We need the first pinion of a servo's gear train, fixed on the motor's shaft. It turns at up to 24,000 rpm and must pass 1.6 mN m at stall, also when warm and after years.

Take heights from a plane 0.15 mm above the fixed deck; the pinion may start there. The shaft is 1.0 mm and ends at 2.35 mm. A straight knurl, 1.06 mm across, covers it from 1.25 to 2.25 mm.

The mating wheel has 46 teeth, module 0.2, 25° pressure angle and a tip radius of 4.62 mm. Its axis is 5.4 mm away and its teeth stand between 0.1 and 0.8 mm. The ratio is to be about 5:1. Another wheel passes overhead at 2.7 mm. The shaft's rear end can be backed while parts are pressed on. Yearly need: 100,000, greased lightly, in an unsealed housing.

Nine teeth give 46 / 9 = 5.1:1. At 5.4 mm centres, with 0.05 mm clearance to the wheel's tips, their root radius is only 0.73 mm. On a 1 mm shaft that leaves about 0.22 mm of wall, too little to carry a press fit without spreading the teeth.

So the grip moves out of the teeth. A hub 2.6 mm across and 1.2 mm long stands above the wheel, and only its 0.97 mm bore bites on the knurl. Nylon relaxes with heat and time, but the knurl's ridges still hold by shape. The bore is gauged to ±0.03 mm, so even the largest is smaller than the knurl. Under the teeth the bore is 1.01 mm, just clear of the plain shaft; it does scrape over the knurl on its way down. If it came out 0.03 mm small, as the hub's may, it would be 0.98 mm and grip under the teeth too. So it must be gauged as well, from 1.00 to 1.06 mm, and the mould's core sized to suit.

The toothed part is 1.15 mm long and overlaps the wheel at both ends. The pinion is moulded in nylon, parted at the hub's top, with teeth and bore in one half so that they run true.

CAD program (FreeCAD, mm):

```python
"""Motor pinion. Only the hub grips the motor's shaft, flush with its end; under the teeth the bore is a slip fit."""

import math

import FreeCAD as App
import Part
from FreeCAD import Vector

DECK_TOP = 14.4
CLOSE_FIT = 0.02  # half of it is the play, on the diameter, of the bore under the teeth
PIN_Y = -0.2
MOTOR_Y = -5.6
STAGE_1 = dict(module=0.2, pinion=9, centres=PIN_Y - MOTOR_Y, shift=0.2, pinion_tip=1.14, wheel_tip=4.62)
PRESSURE_ANGLE = 25
TIP_GAP = 0.05
ROOT_ROUND = 0.3  # in modules: height of the round between two teeth
WHEEL_GAP = 0.35
FACE_1 = 0.7
FACE_2 = 1.2
GEAR_1_Z = DECK_TOP + 0.25
GEAR_2_Z = GEAR_1_Z + FACE_1 + WHEEL_GAP
PINION_Z, PINION_HUB_D, PINION_GRIP = 14.55, 2.6, 0.03  # its hub stands over the mating wheel and ends below the one overhead
PINION_FACE, PINION_H = GEAR_2_Z - PINION_Z, GEAR_2_Z + FACE_2 - PINION_Z
MOTOR_SHAFT_D = 1


def polar(r, angle, z):
    return Vector(r * math.cos(math.radians(angle)), r * math.sin(math.radians(angle)), z)


def involute(angle):
    return math.tan(angle) - angle


def spline(points):
    curve = Part.BSplineCurve()
    curve.interpolate(points)
    return curve.toShape()


def toothed(z, module, teeth, shift, root, tip):
    """An involute gear's outline at height z, with round roots and a tooth on +y."""
    alpha = math.radians(PRESSURE_ANGLE)
    base = module * teeth / 2 * math.cos(alpha)
    at_base = (math.pi / 2 + 2 * shift * math.tan(alpha)) / teeth + involute(alpha)
    waist = root + ROOT_ROUND * module
    start = max(base, waist)
    if start - waist < 0.03:
        waist = start
    radii = [start + (tip - start) * (k / 4) ** 1.5 for k in range(5)]
    flank = [(r, math.degrees(at_base - involute(math.acos(base / r)))) for r in radii]
    foot, land, pitch = flank[0][1], flank[-1][1], 360 / teeth
    edges = []
    for middle in (90 + k * pitch for k in range(teeth)):
        if waist < start:
            edges.append(Part.makeLine(polar(waist, middle - foot, z), polar(start, middle - foot, z)))
        edges.append(spline([polar(r, middle - half, z) for r, half in flank]))
        edges.append(Part.Arc(polar(tip, middle - land, z), polar(tip, middle, z), polar(tip, middle + land, z)).toShape())
        edges.append(spline([polar(r, middle + half, z) for r, half in reversed(flank)]))
        if waist < start:
            edges.append(Part.makeLine(polar(start, middle + foot, z), polar(waist, middle + foot, z)))
        edges.append(Part.Arc(polar(waist, middle + foot, z), polar(root, middle + pitch / 2, z), polar(waist, middle + pitch - foot, z)).toShape())
    return Part.Face(Part.Wire(edges))


def root_radius(stage, mate_tip):
    return stage["centres"] - mate_tip - TIP_GAP


def pinion_outline(stage, z):
    return toothed(z, stage["module"], stage["pinion"], stage["shift"], root_radius(stage, stage["wheel_tip"]), stage["pinion_tip"])


def mouth(d, size):
    """The lead-in of a bore that opens downward at z = 0."""
    return Part.makeCone(d / 2 + size, d / 2, size)


pinion = pinion_outline(STAGE_1, 0).extrude(Vector(0, 0, PINION_FACE))
hub = Part.makeCylinder(PINION_HUB_D / 2, PINION_H - PINION_FACE, Vector(0, 0, PINION_FACE))
pinion = pinion.fuse(hub).removeSplitter()
pinion = pinion.cut(Part.makeCylinder((MOTOR_SHAFT_D - PINION_GRIP) / 2, PINION_H + 2, Vector(0, 0, -1)))
pinion = pinion.cut(Part.makeCylinder((MOTOR_SHAFT_D + CLOSE_FIT / 2) / 2, PINION_FACE))
pinion = pinion.cut(mouth(MOTOR_SHAFT_D + CLOSE_FIT / 2, 0.05))

result = pinion.removeSplitter()
Part.show(result)
```
